Behind a spindle motor, one ring must guide the sliding carrier of the rear bearings, close the motor housing and carry the sensors; the yearly need is 300. From its joint with the motor housing (124 mm bore, six M6 on a 135 mm circle), the stator's sleeve ends 8 mm ahead, the carrier's 71.985 mm body lies from 2 to 30 mm behind and its 92 mm rim from 30 to 36 mm, six springs 7 mm across and 20 mm long push that rim rearward on an 83 mm circle, and the rear housing, with a 124 mm bore, joins at 37 mm. Four services cross on the 135 mm circle at 8.5, 31.5, 48.5 and 73 degrees, four motor leads in 6.8 mm sleeves cross on a 103 mm circle, brackets and encoder stand 40 mm behind the joint, and tool release pulls rearward with up to 5.4 kN through five M6 screws.

The carrier has to slide freely yet stay centred, so its bore is ground to 72 mm, which leaves 0.015 mm of play over a guide length of 23 mm. I turn the ring from 42CrMo4 and nitride it against wear.

The front register is 124.01 mm, tight in the housing, and ends 0.3 mm short of the stator's sleeve so that the joint faces close first. Spring pockets 7.5 wide and 16 deep hold most of each spring's length. A reamed 4 mm hole beside them takes a pin that stops the carrier turning.

Behind, a hollow spigot centres the rear housing, and its floor is the 118 mm deck for sensors, encoder, cable guard and earth screw. The services cross in straight 5 mm holes with O-ring seats at the front. The five rear screws stand 60 degrees apart but for a gap at 80 degrees, so release loads them unevenly: the two beside the gap, at 20 and 140 degrees, take most, 5.4 x 5 / 18 = 1.5 kN each.

CAD program (build123d, mm):

```python
"""Rear support."""

from dataclasses import dataclass
from math import dist, radians, tan
from build123d import *

EDGE = 0.4  # chamfer on turned edges
POINT = 140
SLIP = 0.04
TIGHT = 0.01
M3 = (3, 0.5)
M4 = (4, 0.7)
M5 = (5, 0.8)
M6 = (6, 1)
CAP = {2.5: (4.5, 2, 2.9, 5), 3: (5.5, 2.5, 3.4, 6), 4: (7, 3, 4.5, 7.5),  # ISO 4762: head, key, hole, counterbore
       5: (8.5, 4, 5.5, 9.5), 6: (10, 5, 6.6, 10.5), 8: (13, 6, 9, 14.5)}


def spaced(count, first=0):
    return [first + 360 * k / count for k in range(count)]


RELIEF_D = 149.4
BODY_BORE = 124
SPIGOT = 7
SPIGOT_FLOOR = 3
FLANGE_Z = 27
FLANGE_L = 82
FLANGE_D = 190
HOUSING_L = 174
SUPPORT_L = 37
HOUSING_Z = FLANGE_Z + FLANGE_L
SUPPORT_Z = HOUSING_Z + HOUSING_L
REAR_Z = SUPPORT_Z + SUPPORT_L
WALL_CIRCLE = 135  # tie screws and passages
SUPPORT_TIES = [60, 120, 180, 240, 300, 355]
REAR_TIES = [20, 140, 200, 260, 320]
AIR = 8.5
WATER_IN = 31.5
WATER_OUT = 48.5
FLOOD = 73
SERVICES = [AIR, WATER_IN, WATER_OUT, FLOOD]
PASSAGE = 5
SEAT_D, SEAT_DEEP = 9, 1.15  # for an O-ring 6 x 1.5
SLEEVE_L = 162
STEP_AT = 4
SLEEVE_Z = HOUSING_Z + STEP_AT
CLAMPED = 2  # a holder stops the drawbar so far short of its stop
REAR_BEARING_Z = 290
SHAFT_L = 344
CARRIER_D = 72
CARRIER_L = 34
CARRIER_LIP = 5
CARRIER_RIM = 92
CARRIER_T = 6
CARRIER_Z = REAR_BEARING_Z - CARRIER_LIP
PRELOAD_CIRCLE, PRELOAD_ANGLES, PRELOAD_POCKET, PIN_ANGLE = 83, spaced(6), 16, 30
PRELOAD_SPRING = (7, 1, 20)
PRELOAD_Z = CARRIER_Z + CARRIER_L - CARRIER_T - PRELOAD_SPRING[2]
STATOR_D = 110
LEAD_CIRCLE, LEAD_HOLE, LEAD_ANGLES, EARTH_CIRCLE, EARTH_ANGLE = 103, 6.6, [190, 258, 270, 282], 106, 300
TARGET_T = 5
TARGET_RIM = 2
STROKE = 7
OVERTRAVEL = 0.5
TARGET_END = SHAFT_L + STROKE + OVERTRAVEL + TARGET_T
SENSORS = [(a, TARGET_END - TARGET_RIM / 2 - drawn) for a, drawn in [(72, STROKE + 0.5), (97, CLAMPED), (122, -0.5)]]  # released, clamped, no tool
ENCODER_ANGLE = 165
ENCODER_HALF = 12
BRACKET_HALF = 4.5
DECK_CIRCLE = 108
DECK_D = 118
GUARD_FEET = [228, 340, 42]
DECK_Z = REAR_Z + SPIGOT_FLOOR  # the support's rear face, which carries the sensors


def steps(z, *lengths):
    """Corners (diameter, z) of a turned face, from (diameter, to z) or, for a cone, (diameter, diameter, to z)."""
    corners = []
    for *diameters, end in lengths:
        corners += [p for p in [(diameters[0], z), (diameters[-1], end)] if p not in corners[-1:]]
        z = end
    return corners


@dataclass
class Section:
    """A turned piece. Grooves (outside) and recesses (inside) are (root diameter, from z, to z)."""
    outside: list
    inside: list
    grooves: list = ()
    recesses: list = ()
    edge: float = EDGE

    def outline(self):
        """Corners (radius, z), with the square outer corners chamfered."""
        corners, outline = [(d / 2, z) for d, z in self.outside + self.inside[::-1]], []
        for a, b, c in zip(corners[-1:] + corners, corners, corners[1:] + corners[:1]):
            turn = ((b[0] - a[0]) * (c[1] - b[1]) - (b[1] - a[1]) * (c[0] - b[0])) / dist(a, b) / dist(b, c)
            if self.edge and b[0] and turn > 0.95 and min(dist(a, b), dist(b, c)) > 1.5 * self.edge:
                outline += [tuple(v + (w - v) * self.edge / dist(b, p) for v, w in zip(b, p)) for p in (a, c)]
            else:
                outline.append(b)
        return outline


@dataclass
class Holes:
    """Like holes. Each place has its origin in the mouth and its z along the drill."""
    name: str
    places: list
    d: float = 0
    depth: float = 0
    counterbore: tuple = ()  # diameter, depth
    thread: tuple = ()  # diameter, pitch, depth
    reamed: bool = False
    point: float = POINT


def axial(circle, angles, z=0, way=1):
    return [Rot(0, 0, a) * Pos(circle / 2, 0, z) * Rot(0, 90 - 90 * way, 0) for a in angles]


def tapped(name, places, thread, depth, counterbore=()):
    d, pitch = thread
    return Holes(name, places, round(20 * (d - pitch)) / 20, round(depth + 2 * pitch, 1), counterbore, (d, pitch, depth))


def sunk(name, places, size, through):
    return Holes(name, places, CAP[size][2], through, (CAP[size][3], size + 0.5))


def seats(places, d=SEAT_D):
    return Holes("O-ring seats", places, counterbore=(d, SEAT_DEEP))


def spun(corners):
    with BuildPart() as part:
        with BuildSketch(Plane.XZ):
            Polygon(*corners, align=None)
        revolve(axis=Axis.Z)
    return part.part


def tube(outside, bore, start, end):
    return spun([(bore / 2, start), (outside / 2, start), (outside / 2, end), (bore / 2, end)])


def turn(section):
    add(spun(section.outline()))
    for root, start, end in section.grooves:
        add(tube(FLANGE_D, root, start, end), mode=Mode.SUBTRACT)
    for root, start, end in section.recesses:
        add(tube(root, 0, start, end), mode=Mode.SUBTRACT)


def drill(table):
    for holes in table:
        cuts = [tube(size[0], 0, 0, size[-1]) for size in (holes.counterbore, holes.thread) if size]
        if holes.d:
            r = holes.d / 2
            cuts.append(spun([(0, 0), (r, 0), (r, holes.depth), (0, holes.depth + r / tan(radians(holes.point / 2)))]))
        for cut in cuts:
            with Locations(*holes.places):
                add(cut, mode=Mode.SUBTRACT)


DECK, SUPPORT_END = DECK_Z - SUPPORT_Z, SUPPORT_L + SPIGOT
POCKET_AT = PRELOAD_Z + PRELOAD_POCKET - SUPPORT_Z
SPIGOT_AT = SLEEVE_Z + SLEEVE_L + 0.3 - SUPPORT_Z  # short of the sleeve, so that the faces close
SUPPORT = Section(steps(SPIGOT_AT, (BODY_BORE + TIGHT, 0), (RELIEF_D, SUPPORT_L), (BODY_BORE - SLIP, SUPPORT_END - 1.5), (BODY_BORE - SLIP, BODY_BORE - 1, SUPPORT_END)),
                  steps(SPIGOT_AT, (STATOR_D, 3), (CARRIER_D, POCKET_AT), (CARRIER_RIM + 2, DECK), (DECK_D, SUPPORT_END)))
BRACKET_SCREWS = [a + side * BRACKET_HALF for a, _ in SENSORS for side in (-1, 1)]
ENCODER_SCREWS = [ENCODER_ANGLE - ENCODER_HALF, ENCODER_ANGLE + ENCODER_HALF]
SUPPORT_HOLES = [
    sunk("Tie screw holes", axial(WALL_CIRCLE, SUPPORT_TIES, SUPPORT_L, -1), 6, SUPPORT_L + 1),
    tapped("Rear tie threads", axial(WALL_CIRCLE, REAR_TIES, SUPPORT_L, -1), M6, 13.5),
    Holes("Passages", axial(WALL_CIRCLE, SERVICES, SUPPORT_L, -1), PASSAGE, SUPPORT_L + 1),
    Holes("Lead holes", axial(LEAD_CIRCLE, LEAD_ANGLES, DECK, -1), LEAD_HOLE, DECK - 2),
    Holes("Spring pockets", axial(PRELOAD_CIRCLE, PRELOAD_ANGLES, POCKET_AT, -1), counterbore=(PRELOAD_SPRING[0] + 0.5, PRELOAD_POCKET)),
    Holes("Pin hole", axial(PRELOAD_CIRCLE, [PIN_ANGLE], POCKET_AT, -1), 4, 10, reamed=True),
    tapped("Bracket and guard threads", axial(DECK_CIRCLE, BRACKET_SCREWS + GUARD_FEET, DECK, -1), M3, 8),
    tapped("Encoder threads", axial(DECK_CIRCLE, ENCODER_SCREWS, DECK, -1), M4, 9.5),
    tapped("Earth thread", axial(EARTH_CIRCLE, [EARTH_ANGLE], DECK, -1), M5, 9.5)]
SUPPORT_FRONT = [seats(axial(WALL_CIRCLE, SERVICES))]

with BuildPart() as support:
    turn(SUPPORT)
    drill(SUPPORT_HOLES + SUPPORT_FRONT)

result = support.part
```
